- Four corners of a 550 kg machine each need a levelling foot to stand on and a castor to roll on. This part holds both under an aluminium base beam.
- Datum: the foot's axis, at the beam's underside, which is 90 above the floor when the machine is level.
- Beam: 90 wide, centred on the axis. It has upright webs 8 thick at 22.5 to either side, and a 17.5 hole for the foot's stud.
- Foot: M16 stud, on the axis.
- Castor: M16 stem 20 long, 70 high under its seat, its wheel trailing 18 behind the stem. It stands 88 inboard and 16 toward the nearer end of the machine. It must hang clear when the feet carry.
- Worst load: rolling over a sill, two castors carry everything, 2.7 kN each.
- One part for all corners; 160 a year. Floors are wet-wiped.

The castor stands 43 beyond the beam's edge and its wheel can swing 18 further, so this is a short cantilever: 2,700 x 0.061 = 165 N m. A section 66 wide and 15 thick sees 165,000/2,475 = 67 MPa, low for S235. The 15 also sets the height: 90 − 15 − 70 leaves the wheel 5 off the floor.

The plate is 141 x 66, sawn from bright flat bar, which needs no milling on its faces. It is drilled, tapped, tumbled and zinc-plated.

Foot and castor screw into M16 threads through the full 15, about seven turns. Steel carries these better than the beam's thin walls would. There are two castor holes, 16 to either side, so one plate fits every corner and the castor takes the hole nearer the machine's end.

Two M6 screws go up into the beam's webs. As the castor pries, the far one takes about 2.2 kN. Their heads, 6 high, are sunk 7.

CAD program (OpenSCAD, mm):

```openscad
// Foot plate, about the foot's axis. Here z counts from the floor, so the beam's underside is at 90.

$fn = 96;
eps = 0.01;

CLEARANCE_D = 6.6;  // M6
HEAD_D = 10;

CELL = 45;
BASE_BEAM_Z = [90, 180];
FOOT_THREAD = 16;
FOOT_PLATE_Z = [BASE_BEAM_Z[0] - 15, BASE_BEAM_Z[0]];
FOOT_PLATE_GRIP = 8;  // the thickness that the screws clamp
FOOT_PLATE_SCREWS = [for (x = [-CELL / 2, CELL / 2]) [x, 0]];
FOOT_PLATE_X = [-33, 108];
FOOT_PLATE_Y = [-33, 33];
CASTOR_HOLES = [for (y = [-16, 16]) [88, y]];

module block(xs, ys, zs) {
    translate([xs[0], ys[0], zs[0]])
        cube([xs[1] - xs[0], ys[1] - ys[0], zs[1] - zs[0]]);
}

// Upright holes of diameter d at points (x, y), from zs[0] to zs[1].
module holes(d, at, zs) {
    for (p = at)
        translate([p[0], p[1], zs[0]])
            cylinder(d = d, h = zs[1] - zs[0]);
}

// Clearance holes through what the screws clamp, counterbored from below.
module clear(at) {
    through = [FOOT_PLATE_Z[0] - eps, FOOT_PLATE_Z[1] + eps];
    holes(CLEARANCE_D, at, through);
    holes(HEAD_D + 1, at, [through[0], FOOT_PLATE_Z[1] - FOOT_PLATE_GRIP]);
}

difference() {
    block(FOOT_PLATE_X, FOOT_PLATE_Y, FOOT_PLATE_Z);
    holes(FOOT_THREAD, concat([[0, 0]], CASTOR_HOLES),
          [FOOT_PLATE_Z[0] - eps, FOOT_PLATE_Z[1] + eps]);
    clear(FOOT_PLATE_SCREWS);
}
```
